- Camera mast on the right side of a pocket rover model; the camera looks out above the roof. Nothing in it works.
- Datum: wall's outer face, at the middle of the lower of two 3 × 3 mm holes. The second is 8.0 mm above. The wall is 3 mm thick.
- A lid's edge swings past in the plane of the wall's face. Its axis is 24.9 mm above the datum, and it reaches 22.3 mm.
- A wheel's top lies 7.0 mm below the datum, under the mast.
- Model limits: 45 mm above the datum, 17 mm out from the wall.
- Wanted: 25 N from a careless hand at the camera. A slim look matters more, so report any shortfall.
- Lens and cable should be recognisable.
- Fitted by hand without glue, for dry rooms; 20,000 a year.

Slim and strong pull against each other here, and slim wins. The post is 2.5 mm wide in 3 mm birch plywood, with the grain along it. The camera's eye is 22.3 mm above the upper arm, so at 30 MPa the post takes 30 × 3.1 / 22.3 = 4 N. The wanted 25 N is missed.

Two arms widen towards the wall and end in slit tabs, 3.1 mm wide for the 3.0 mm holes. The foot stops 2.2 mm above the wheel.

The head is 10.2 mm wide under a domed top. It begins 0.7 mm outside the wall's face, so the lid swings past it, and ends 10.9 mm out. A 2.5 mm hole makes the lens. The cable is a pointed loop that leaves the post and rejoins it below the head.

The laser cuts all this in one profile. One small slot in the neck is routed, and a curved line on the head is scored.

CAD program (CadQuery, mm):

```python
"""Mast. Drawn out from the wall's face and up from the ground, so the brief's datum lies at (0, 29.8). The last line mirrors it, and out becomes -x."""

import cadquery as cq

T = 3.0  # sanded three-ply, gauged for each batch
KERF = 0.15  # a slit is one pass of the beam; measured for each batch, because it sets every press fit
GRIP = 0.1  # a tab is this much wider than its notch or hole
TAB = 3.0
TIP_R = 0.7
CUTTER = 1.0  # the slot in the neck is routed this wide, with round ends
SCORE = 0.3  # the curved line on the head is scored this deep
MAST_TABS = (29.8, 37.8)


def tab(width=TAB, length=T, split=T - KERF):
    """A tab that rises along +y from the origin: rounded tips lead it in, and a slit lets it give."""
    slit = (
        cq.Workplane()
        .center(0, length + (1 - split) / 2)
        .slot2D(split + 1 + KERF, KERF, 90)
        .extrude(T)
    )
    return (
        cq.Workplane()
        .center(0, length / 2)
        .rect(width + GRIP, length)
        .extrude(T)
        .edges("|Z and >Y")
        .fillet(TIP_R)
        .cut(slit)
    )


def outline(*points):
    return cq.Workplane().polyline(points).close().extrude(T)


inner, outer, eye = 2.4, 4.9, (5.8, 62.0)
part = outline((inner, 25.0), (outer, 25.0), (outer, 58.0), (inner, 58.0))
for z, height in ((26.0, 2.0), (34.1, 2.3), (50.3, 4.8)):
    part = part.union(
        cq.Workplane()
        .center((inner + outer) / 2, z)
        .rect(outer - inner + 0.6, height)
        .extrude(T)
    )

# Camera head on its stepped neck
head = cq.Workplane().center(eye[0], 59.8).rect(10.2, 4.0).extrude(T).edges("|Z").fillet(0.3)
dome = (
    cq.Workplane()
    .moveTo(eye[0] - 3.7, 61.0)
    .threePointArc((eye[0], 64.5), (eye[0] + 3.7, 61.0))
    .close()
    .extrude(T)
)
neck = outline((outer, 55.0), (5.9, 55.2), (6.7, 55.6), (6.7, 56.3), (7.2, 56.5), (7.2, 58.0), (outer, 58.0))
lens = cq.Workplane().center(*eye).circle(2.5 / 2).extrude(T)
vent = cq.Workplane().center(3.9, 57.05).slot2D(0.5 + CUTTER, CUTTER, 90).extrude(T)
part = part.union(head).union(dome).union(neck).cut(lens).cut(vent)

# Cable loop
loop = outline((outer, 42.0), (9.6, 53.7), (outer, 55.4)).edges("|Z and >X").fillet(1.8)
window = outline((outer, 45.2), (8.1, 53.1), (outer, 54.2)).edges("|Z and >X").fillet(0.9)
part = part.union(loop.cut(window))

for z in MAST_TABS:
    part = part.union(outline((0, z - 2.4), (inner, z - 1.9), (inner, z + 1.9), (0, z + 2.4)))
    part = part.union(tab().rotate((0, 0, 0), (0, 0, 1), 90).translate((0, z, 0)))

score = (
    cq.Workplane("XY", origin=(0, 0, T))
    .moveTo(eye[0] - 2.1, 60.7)
    .threePointArc((eye[0], 59.6), (eye[0] + 2.1, 60.7))
    .offset2D(KERF / 2)
    .extrude(-SCORE)
)
part = part.cut(score)

result = part.mirror("YZ")
```
